A satellite receiver sits inside the tail of a small drone and must come out for service from below. This part closes its bay and carries it.

- The tail has a recess of 31.5 x 44.5 mm with 2.25 mm corners. Its seat lies 1.4 to 1.7 mm inside the outer skin, which is slightly curved.
- Two M2 threads lie on the recess's long centre line, 18 mm each side of the middle.
- The receiver is 25 x 25 mm, weighs 12 g and sticks on with foam tape. It has a compass, so keep magnetic metal to the screws.
- The outside should continue the tail's surface.
- Sun and dry air, -5 to 40 °C; 40 a year.

The receiver weighs only 12 g, so shape matters more here than strength. I print the cover in PA12 like the skin round it: it is non-magnetic, and the curved outside costs nothing extra.

The inner face is flat for the foam tape. The outer face follows the tail, which leaves 1.4 to 1.7 mm of thickness. At 31 x 44 mm it has a gap of 0.25 mm all round in its recess.

Each M2 screw passes a 2.4 mm hole. A shallow 4.6 mm seat leaves 1.2 mm of nylon under the head, so both screws clamp the same thickness although the cover tapers. It is printed flat.

The part in build123d (millimetres):

```python
"""Receiver cover, drawn in its place in the drone: x runs along the span, y aft and z up.

The middle of its inner face, which lies on the recess's seat, is at GPS_AT; the outside faces down.
"""

import math
from functools import cache
from build123d import *

CUT, KEEP = Mode.SUBTRACT, Mode.INTERSECT
UP = (0, 0, 1)
OUT = (1, 0, 0)
CENTRE = (71, -224.5, 311, 0.135, 1)
ROOT = (142, -62.5, 179, 0.11, 0)
CAMBER, REFLEX = 0.185, 0.78  # the mean line crosses the chord at 78%
TRAILING_EDGE = 1.0
M2_CLEAR = 2.4
M2_HEAD_ROOM = 4.6
GPS_AT, GPS_TILT = (42, 205, -14.3), 5  # middle of the cover's inner face, and its tilt about x in degrees
GPS_COVER = (-15.5, 15.5, -22, 22)
GPS_SCREWS = [(0, -18), (0, 18)]
COVER_GRIP = 1.2


def skin_point(station, turn):
    """A point of a station's airfoil: turn runs from -1 (trailing edge, below) through 0 (nose) to 1."""
    x, nose, tail, thickness, rise = station
    chord, u = tail - nose, turn ** 2
    half = 5 * thickness * chord * (0.2969 * u ** 0.5 - 0.126 * u - 0.3516 * u ** 2 + 0.2843 * u ** 3 - 0.1036 * u ** 4)  # NACA four-digit
    mean = CAMBER * chord * u * (1 - u) * (1 - u / REFLEX) + rise * (1 - u)
    return Vector(x, nose + u * chord, mean + math.copysign(half + TRAILING_EDGE / 2 * u, turn))


def turn_at(share):
    return math.sqrt(share)


def airfoil(station, wall=0, last=1, toward=None):
    """A station's section, or what lies a wall's thickness inside it where the skin runs on toward another station."""
    points = []
    for turn in (k / 20 * turn_at(last) for k in range(-20, 21)):
        point = skin_point(station, turn)
        if wall:
            along = skin_point(station, turn + 0.001) - skin_point(station, turn - 0.001)
            inward = Vector(0, along.Z, -along.Y).normalized()
            lean = (skin_point(toward, turn) - point).dot(inward) / (toward[0] - station[0]) if toward else 0
            point += inward * wall * math.hypot(1, lean)
        points.append(point)
    return Face(Wire([Edge.make_spline(points, parameters=list(range(len(points)))), Edge.make_line(points[-1], points[0])]))


def opposite(station):
    return (-station[0], *station[1:])


def lofted(*sections):
    with BuildPart() as form:
        loft(sections, ruled=True)
    return form.part


@cache
def body_form():
    return lofted(*map(airfoil, (opposite(ROOT), opposite(CENTRE), CENTRE, ROOT)))


def rod(start, way, d, length):
    return Solid.make_cylinder(d / 2, length, Plane(Vector(start), z_dir=Vector(way)))


def cover_prism(plane, outline, z0, z1, grow=0):
    """A cover or its opening: from and to along the plane's x, and along its y."""
    a0, a1, b0, b1 = outline
    with BuildPart() as prism:
        with BuildSketch(plane.offset(z0)):
            with Locations(((a0 + a1) / 2, (b0 + b1) / 2)):
                RectangleRounded(a1 - a0 + 2 * grow, b1 - b0 + 2 * grow, 2 + grow)
        extrude(amount=z1 - z0)
    return prism.part


def screw_seat(spot, way, grip, clear, head_room):
    """A clearance hole that leaves grip of wall between the spot and the screw's head, which lies along way."""
    return [rod(spot, way, clear, 20), rod(Vector(spot) + Vector(way) * grip, way, head_room, 20)]


GPS_PLANE = Plane(GPS_AT, x_dir=OUT, z_dir=Vector(UP).rotate(Axis.X, GPS_TILT))
GPS_SEATS = [GPS_PLANE.from_local_coords((a, b, 0)) for a, b in GPS_SCREWS]

with BuildPart() as cover:
    add(cover_prism(GPS_PLANE, GPS_COVER, -10, 0))
    add(body_form(), mode=KEEP)
    for spot in GPS_SEATS:
        add(screw_seat(spot, -GPS_PLANE.z_dir, COVER_GRIP, M2_CLEAR, M2_HEAD_ROOM), mode=CUT)

result = cover.part
```
